- A nose for the flat wooden face of a toy robot; it is there for looks only.
- Datum: the pilot hole for its screw, on the face's centre line. The face is 3 mm thick.
- Screw: 2 mm, 7 long, washer head 4.8 across. Its full thread should hold in the face.
- Eyes: two discs, 18 across, centred 13 to each side and 18 above the hole.
- Mouth: the face's lower edge, apart from a lip that hangs from it, is 5.3 below the hole. Nothing may hang over it.
- Children handle it, so no sharp points.
- 20,000 a year.

With one screw and no load, the shape only has to look like a nose, cover the washer head's seat and stay above the mouth.

I cut it from the same 3 mm plywood as the face. That thickness also suits the screw: 3 mm of nose and 3 mm of face leave 1 mm of the 7 mm screw coming through, so full thread holds in most of the face. But that 1 mm is a sharp point behind the face, and a child's finger can reach it when the head tips up to open the mouth, so the nose alone misses the need for no sharp points. It therefore comes with a cover, a second piece cut from the same 3 mm plywood: a disc 8 mm across with a 2.2 mm hole. The cover is glued to the back of the face around the pilot hole, before a child gets the robot. The point then lies 2 mm deep in the cover's hole, out of a finger's reach, and the cover's edge stays 1.3 mm above the mouth.

The outline starts from a triangle 8.6 mm wide that reaches 5.8 mm above the hole and 3 mm below it. Straight sides would pass 2.55 mm from the hole, hardly more than the washer's 2.4 mm radius, so the sides bulge by 0.8 mm and the base by 0.3 mm. That leaves a rim of nearly 1 mm around the washer. The base stays 2 mm above the mouth. The three corners are rounded at 1 mm, and the hole is 2.2 mm so that the screw clamps.

The model, in CadQuery:

```python
"""Nose, and the cover for its screw's point. z = 0 is the front of the face."""

import cadquery as cq

T = 3
CLEAR_D = 2.2
NOSE_W = 8.6
NOSE_UP = 5.8
NOSE_DOWN = 3

tip, left, right = (0, NOSE_UP), (-NOSE_W / 2, -NOSE_DOWN), (NOSE_W / 2, -NOSE_DOWN)
nose = (
    cq.Workplane("XY")
    .moveTo(*left)
    .sagittaArc(tip, 0.8)
    .sagittaArc(right, 0.8)
    .sagittaArc(left, 0.3)
    .close()
    .extrude(T)
    .edges("|Z")
    .fillet(1)
    .faces(">Z")
    .workplane()
    .hole(CLEAR_D)
)

result = nose
```
